This shaft carries one side of a rover's suspension and links it to a gear inside the hull. Distances are from the hull's middle, along the axis. A mitre gear with a 25 mm bore ends at 64 and is held by an 8 mm cross pin at 52. Ball bearings 30 × 55 × 13 sit at 64 to 77 and 295 to 308. Two arm plates with 30 mm bores fill 312 to 377, driven by an 8 × 7 × 50 key to DIN 6885 and clamped by an M8 end screw with a cap. The shaft is pushed in from outside, through both bearings, after the hull is built. The wheels press up with 785 N at 492, and the gear holds 100 N m. Four a year; sand outside, clean inside.

Since it goes in from outside, nothing that passes the outer bearing may be thicker than 30 mm: the shaft has 30 mm for arms and bearings, 25 mm for the gear. One collar, 38 mm across and 4 mm wide, fills the gap from 308 to 312. The outer bearing seats on one side of it, and the end screw pulls the arm plates against the other. The shaft ends 0.5 mm inside the plates, so the cap presses on them and not on the shaft.

Between the bearings I neck it to 25 mm, which leaves two short journals to finish. Bending is highest there, near the outer bearing: 785 N × 190 mm is 150 N m at the bearing and 128 N m where the neck starts, or 83 MPa. Torque adds 33 MPa of shear. Quenched and tempered 42CrMo4 bar carries that several times over.

It is turned, then milled for the key seat, cross-drilled and tapped M8.

CAD program (OpenSCAD, mm):

```openscad
// Rocker shaft.

$fn = 96;

PITCH = [[3, 0.5], [4, 0.7], [5, 0.8], [6, 1], [8, 1.25]];
TAP_DRILL = [[3, 2.5], [4, 3.3], [5, 4.2], [6, 5], [8, 6.8]];
LEAD = 0.5;  // lead-in chamfer
LEG_X = 357;
BAR_W = 40;
AFT_T = 25;
AFT_X = LEG_X - BAR_W / 2 - AFT_T;
ROCKER_SHAFT_D = 30;
ROCKER_KEY_Z = AFT_X + 32;
KEY_W = 8;
KEY_H = 7;
KEY_SUNK = 4;
CARRIER_PILOT_L = 10;
MITRE_BACK = 64;
MITRE_BORE = 25;
MITRE_PIN_AT = 52;
CROSS_PIN_D = 8;
CASE_X = 74;
HALF_W = 300;
SKIN = 2;
INSIDE_X = HALF_W - SKIN;
eps = 0.01;

function xy(p) = [p[0], p[1]];
function toward(p, q, d) = p + (q - p) / norm(q - p) * d;

// Revolves a half section about z. A corner is [radius, z], or [radius, z, chamfer].
module turned(corners) {
    n = len(corners);
    rotate_extrude()
        polygon([
            for (k = [0 : n - 1])
                let (c = corners[k], p = xy(c))
                    each len(c) == 3
                        ? [for (j = [k + n - 1, k + 1]) toward(p, xy(corners[j % n]), c[2])]
                        : [p]
        ]);
}

// A blind thread for a screw that enters by grip, with the pilot hole beyond it.
module tapped(size, grip) {
    r = lookup(size, TAP_DRILL) / 2;
    thread = ceil(grip + 1.5 * lookup(size, PITCH));
    pilot = ceil(thread + 2 * lookup(size, PITCH));
    turned([[0, eps], [size / 2, eps], [size / 2, -thread], [r, -thread],
            [r, -pilot], [0, -pilot - r * tan(20)]]);
}

module key_seat(z, length) {
    translate([ROCKER_SHAFT_D / 2 - KEY_SUNK, 0, z])
        rotate([0, 90, 0])
            linear_extrude(KEY_H)
                hull()
                    for (s = [-1, 1])
                        translate([s * (length - KEY_W) / 2, 0])
                            circle(d = KEY_W);
}

collar = INSIDE_X + CARRIER_PILOT_L;
end = LEG_X + BAR_W / 2 - LEAD;
r = ROCKER_SHAFT_D / 2;

difference() {
    turned([
        [0, 32],
        [MITRE_BORE / 2 - 0.01, 32, 1],
        [MITRE_BORE / 2 - 0.01, MITRE_BACK + LEAD],
        [r, MITRE_BACK + LEAD, 1],
        [r, CASE_X + 10],
        [r - 2.5, CASE_X + 20],
        [r - 2.5, collar - 40],
        [r, collar - 30],
        [r, collar],
        [19, collar, LEAD],
        [19, AFT_X, LEAD],
        [r - 0.01, AFT_X],
        [r - 0.01, end, 1],
        [0, end]
    ]);
    key_seat(ROCKER_KEY_Z, 50);
    translate([0, 0, end])
        tapped(8, 16);
    translate([0, 0, MITRE_PIN_AT])
        rotate([90, 0, 0])
            cylinder(d = CROSS_PIN_D, h = 2 * r, center = true);
}
```
